- Two 50 mm conduits cross a robot's base axis in a rolling loop. This part catches their upper leg if it sags, and keeps it off the end stop below.
- Datum: the base axis and the floor; angles run counterclockwise from straight ahead.
- Upper leg: covers radii 215 to 318 mm, underside at height 320 mm. It slides along its own length as the column turns, and comes on and off the part at both ends.
- End stop: fixed blocks between about 67° and 188°, up to height 182 mm.
- Supports: three pillars with M6 threads, tops at height 284 mm, at radius 352 mm and 74°, 358 mm and 127.5°, 352 mm and 181°.
- Turning parts: a hub of radius 222 mm, and a boss that sweeps out to radius 242 mm, down to height 294 mm.
- Outside: a cover at radius 387 mm. It is open at the rear, where the two edges of the base's post come in to radius 378 mm, near 150° and 210°.
- Load: about 100 N of sagging conduit. 400 a year.

The conduits must slide over this part without finding an edge or a screw. I make it a flat ring sector, laser-cut from 4 mm mild steel, from radius 227 to 368 mm and from 71° to 206°.

The inner edge clears the hub by 5 mm. The top lies at 288 mm, 6 mm under the sweeping boss, so a deep folded stiffener on top is out; plain 4 mm sheet is stiff enough for 100 N. The three 6.6 mm holes sit over the pillars, at radius 352 mm and more, while the conduits reach only 318. No screw head lies in their track.

The two ends are where a conduit would catch. Each is bent down by 25° with a 26 mm lip, at an inside radius of one sheet thickness, so the conduit rides up a ramp. Both bends are straight lines, which a press brake can make on a curved blank.

CAD program (build123d, mm):

```python
"""Loop shelf, about the base axis. z = 0 is the underside of its flat part, 284 mm above the floor."""

import math
from build123d import *

SHELF_R = (227, 368)
SHELF_ANGLES = (71, 206)
SHELF_SHEET = 4
SHELF_LIP = (26, 25)
PILLARS = [(352, 74), (358, 127.5), (352, 181)]
CLEARANCE = {3: 3.4, 4: 4.5, 5: 5.5, 6: 6.6, 8: 9, 10: 11, 12: 13.5, 16: 17.5, 24: 25}


def polar(r, angle, u=0, v=0):
    return u + r * math.cos(math.radians(angle)), v + r * math.sin(math.radians(angle))


def rounded(corners, radius=0):
    """A closed outline through (u, v) or (u, v, radius), with its corners rounded."""
    spots, ends = [Vector(*c[:2]) for c in corners], []
    for k, c in enumerate(corners):
        here, r = spots[k], c[2] if len(c) > 2 else radius
        a, b = spots[k - 1] - here, spots[(k + 1) % len(spots)] - here
        half = math.radians(a.get_angle(b)) / 2
        reach = min(r / math.tan(half), 0.48 * a.length, 0.48 * b.length)
        crown = here + (a.normalized() + b.normalized()).normalized() * reach * (1 - math.sin(half)) / math.cos(half) if reach > 0.01 else None
        ends.append((here + a.normalized() * reach, crown, here + b.normalized() * reach) if crown is not None else (here, None, here))
    edges = []
    for k, (first, crown, last) in enumerate(ends):
        edges += [Edge.make_three_point_arc(first, crown, last)] if crown is not None else []
        edges.append(Edge.make_line(last, ends[(k + 1) % len(ends)][0]))
    return Wire(edges)


def turned(profile, on=Plane.XY, radius=0):
    """A solid of revolution about the plane's normal, from corners (radius, height)."""
    outline = rounded([(*c[:2], 0) if c[0] == 0 else c for c in profile], radius)
    return Solid.revolve(Face(Plane(on.origin, on.x_dir, -on.y_dir) * outline), 360, Axis(on.origin, on.z_dir))


def stud(on, d, height, draft=0, edge=0):
    """A round boss from the plane outward, d across at its top."""
    return turned([(0, 0), (d / 2 + height * math.tan(math.radians(draft)), 0), (d / 2, height, edge), (0, height)], on)


def slab(on, corners, height, radius=0):
    return Solid.extrude(Face(on * rounded(corners, radius)), on.z_dir * height)


def oblong(width, height, u=0, v=0):
    return [(u + a * width / 2, v + b * height / 2) for a, b in ((-1, -1), (1, -1), (1, 1), (-1, 1))]


def pierced(on, cutouts, thickness):
    """Holes (u, v, d) and windows (u, v, width, height) through a sheet."""
    for u, v, *size in cutouts:
        under = on.shift_origin(on.from_local_coords((u, v))).offset(-1)
        add(stud(under, size[0], thickness + 2) if len(size) == 1 else slab(under, oblong(*size), thickness + 2, 2), mode=Mode.SUBTRACT)


def clear(spots, d):
    """Clearance holes for screws of size d, as cutouts."""
    return [(u, v, CLEARANCE[d]) for u, v in spots]


PILLAR_SPOTS = [polar(*at) for at in PILLARS]
SHELF_ENDS = [Plane((0, 0, 0), polar(1, angle), polar(side, angle + 90)) for angle, side in zip(SHELF_ANGLES, (-1, 1))]  # u runs outward, and each faces its lip


def shelf_outline(lip=0):
    """lip: how far the blank runs on straight at each end."""
    (r0, r1), (a, b) = SHELF_R, SHELF_ANGLES
    ends = [Wire.make_polygon([on.from_local_coords((r, 0, out)) for r, out in ((r0, 0), *([(r0, lip), (r1, lip)] if lip else []), (r1, 0))], close=False) for on in SHELF_ENDS]
    return Wire([*[Edge.make_three_point_arc(*[polar(r, angle) for angle in (a, (a + b) / 2, b)]) for r in (r0, r1)], *ends[0].edges(), *ends[1].edges()])


(r0, r1), (length, angle) = SHELF_R, SHELF_LIP
with BuildPart() as shelf:
    add(Solid.extrude(Face(shelf_outline()), (0, 0, SHELF_SHEET)))
    for on in SHELF_ENDS:
        edge = Face(Wire.make_polygon([on.x_dir * r + Vector(0, 0, z) for r, z in ((r0, 0), (r1, 0), (r1, SHELF_SHEET), (r0, SHELF_SHEET))]))
        bend = Axis((0, 0, -SHELF_SHEET), Vector(0, 0, 1).cross(on.z_dir))
        add([Solid.revolve(edge, angle, bend), Solid.extrude(edge, on.z_dir * length).rotate(bend, angle)])
    pierced(Plane.XY, clear(PILLAR_SPOTS, 6), SHELF_SHEET)

result = shelf.part
```
